The camera of an underwater inspection robot looks out through this part, which also keeps 0.3 MPa of sea water off the electronics behind it. It rests in a round seat of 60 mm diameter, on a ledge with a clear opening of 46 mm, and a ring keeps it in from the front. The picture must stay undistorted, crews wipe sand off the face, and 20 a year are needed.

A flat pane is simple and lets the camera see forward, but under water it doesn't by itself keep the picture undistorted: it enlarges the view by a third and stretches the edges, by about 7 % at 30° off the lens's axis. The designer of the robot's video software is therefore asked to correct the stretch, from a calibration made under water, before the camera is put to use. Light that reaches the lens at 30° comes through the water at 22°, so the picture is drawn in there to cos 30° / cos 22° = 0.93 of its distance from the middle, and 1.07 × 0.93 = 1.00. The correction must be off when the camera is in air, where a flat pane stretches nothing and the correction would squeeze the edges. The enlargement is even and stays, so the camera sees less to each side under water. Cast acrylic is clear, keeps its strength in salt water and can be laser-cut from sheet with a clean edge, so a scratched pane is cheap to replace. The cut leaves the edge under tension, and adhesive or cleaner can then craze it, so the discs are annealed for some hours at 80 °C and cooled slowly before they are bonded.

Thickness follows from the pressure on the 46 mm opening. At 5 mm the stress is 1.26 × 0.30 × 23² / 5² = 8 MPa, a small part of acrylic's 70 or so, which matters because it creeps under lasting load. It bows inward by about 0.15 mm, too little to bend the picture noticeably.

The disc is 59.6 mm across, which leaves 0.2 mm all round for a flexible adhesive and for the acrylic to grow more than a metal seat in the sun. It overlaps the ledge by 6.8 mm, and the sea presses it onto the bond. There are no holes, which would start cracks.

CAD program (CadQuery, mm):

```python
"""Camera window."""

import cadquery as cq

CAMERA = dict(width=92, height=70, length=68, corner=8, bore=54, depth=58, bezel_d=70, bezel_l=24, cheek=10, edge=3, blend=9)
BEZEL_RIM = 5
PANE_T = 5
PANE_RING_T = 4


def pane_seat(size):
    return size["bezel_d"] - 2 * BEZEL_RIM, size["bezel_l"] - PANE_T - PANE_RING_T


size = CAMERA

# cast acrylic, annealed after the cut and before it is bonded
disc = cq.Workplane("XY").circle((pane_seat(size)[0] - 0.4) / 2).extrude(PANE_T)

result = disc
```
